An operator watches the plasma and the wafer through a 35 mm hole in a vacuum chamber's door, and this part closes that hole. It lies on the door's flat outer face over an O-ring groove of 37.4 to 45 mm diameter, inside a retaining ring with a 48.4 mm bore, and a rubber cushion presses on its rim outside 36 mm. The atmosphere loads it with 0.101 MPa from outside, and a heated carrier at up to 900 °C glows 114 mm behind it; ten are needed a year.

The window has to stay clear and whole between a glowing carrier and room air. I choose quartz glass: it expands so little that uneven heating barely stresses it. A plain disc, cut from polished plate, needs only its rims bevelled. But quartz also lets the plasma's ultraviolet through, and the disc does nothing to keep it from the operator's eyes. Whoever looks in must therefore wear polycarbonate safety glasses that block ultraviolet up to 400 nm. I ask the door's designer for a notice that says so, 50 mm wide and 30 mm high, engraved in the door's outer face beside the retaining ring before the plasma is first lit.

The diameter is 48 mm. Inside its bevel, the flat face covers the 45 mm groove by 1.2 mm all round, and by 1.0 mm if the disc lies fully to one side of its retaining ring.

The thickness is 6 mm. Taken as a disc held only at its 24 mm radius, it sees 1.19 × 0.101 × (24 / 6)² = 1.9 MPa. I allow quartz about 7 MPa in lasting tension, because small scratches weaken it. At 3 mm the same sum gives 7.7 MPa, which is too much.

There are no holes or steps, where a crack could start; the retaining ring and cushion do all the holding. Sharp rims would chip and cut fingers, so each of the two has a 0.3 mm bevel at 45°.

CAD program (OpenSCAD, mm):

```openscad
// Window.

$fn = 96;

WINDOW_D = 48;
WINDOW_T = 6;
BEVEL = 0.3;  // at 45 degrees on both rims, which would chip and cut if sharp

// Half of the section, turned about the disc's axis.
rotate_extrude()
    polygon([
        [0, 0],
        [WINDOW_D / 2 - BEVEL, 0],
        [WINDOW_D / 2, BEVEL],
        [WINDOW_D / 2, WINDOW_T - BEVEL],
        [WINDOW_D / 2 - BEVEL, WINDOW_T],
        [0, WINDOW_T]
    ]);
```
